Users of a linear slide clamp small optical sensors at any point along its 150 mm steel rail, using M3 square nuts 5.5 mm wide and 1.8 mm thick that must slide the whole length without turning. The part that holds them lies against a flat band on the rail's side, 5 mm high and centred 15 mm above the rail's base, where there are M2.5 threads 25 and 125 mm from one end. It carries only the sensors, in workshop dust, and 1,000 are needed a year.

A constant section with a slot calls for an extrusion, here 6063-T6, sawn to 150 mm, drilled and anodised.

The section is a C, 8 mm high and 5 mm deep, with 1 mm walls. The nut space is 6 mm wide, so a 5.5 mm square nut slides but can't turn, and 2.2 mm deep for a 1.8 mm nut. The mouth is 4.2 mm, which passes the M3 screw and holds the nut back.

The fixing screws would block the slot, so a narrower groove lies behind the nut space. Countersunk M2.5 heads sit in it with their tops 1.75 mm from the back, just under the step at 1.8 mm, and nuts pass over them. The mouth is opened to 5 mm at these two places to let the 4.7 mm heads in, which is still too narrow for a nut to escape.

The part in CadQuery (millimetres):

```python
"""Sensor rail. Its back at x = 0 lies on the steel rail's side, y runs along it, and z = 0 is its mid-height, 15 mm above the steel rail's base."""

import cadquery as cq


def mirrored(points):
    """The points, and then their mirror images across the line where the first coordinate is 0."""
    return [*points, *((-u, v) for u, v in reversed(points) if u)]


CLEARANCE = {2.5: 2.9, 3: 3.4, 4: 4.5}
RAIL_L = 150
BOLT_YS = (25, 125)
SENSOR_W, SENSOR_H, SENSOR_WALL = 5, 8, 1
SENSOR_MOUTH, SENSOR_STEP, SENSOR_SEAT_D = 4.2, 1.8, 5
SENSOR_SINK_D = 4

SENSOR_OUTLINE = [(u, v) for v, u in mirrored([
    (SENSOR_H / 2, 0), (SENSOR_H / 2, SENSOR_W), (SENSOR_MOUTH / 2, SENSOR_W), (SENSOR_MOUTH / 2, SENSOR_W - SENSOR_WALL),
    (SENSOR_H / 2 - SENSOR_WALL, SENSOR_W - SENSOR_WALL), (SENSOR_H / 2 - SENSOR_WALL, SENSOR_STEP),
    (SENSOR_MOUTH / 2, SENSOR_STEP), (SENSOR_MOUTH / 2, SENSOR_WALL)])]

seats = [(y, 0) for y in BOLT_YS]
rail = (
    cq.Workplane("XZ", origin=(0, RAIL_L, 0))
    .polyline(SENSOR_OUTLINE).close()
    .extrude(RAIL_L)
    .copyWorkplane(cq.Workplane("YZ", origin=(SENSOR_W, 0, 0)))
    .pushPoints(seats)
    .circle(SENSOR_SEAT_D / 2)
    .cutBlind(-(SENSOR_W - SENSOR_WALL))
    .copyWorkplane(cq.Workplane("YZ", origin=(SENSOR_WALL, 0, 0)))
    .pushPoints(seats)
    .cskHole(CLEARANCE[2.5], SENSOR_SINK_D, 90)
)

result = rail
```
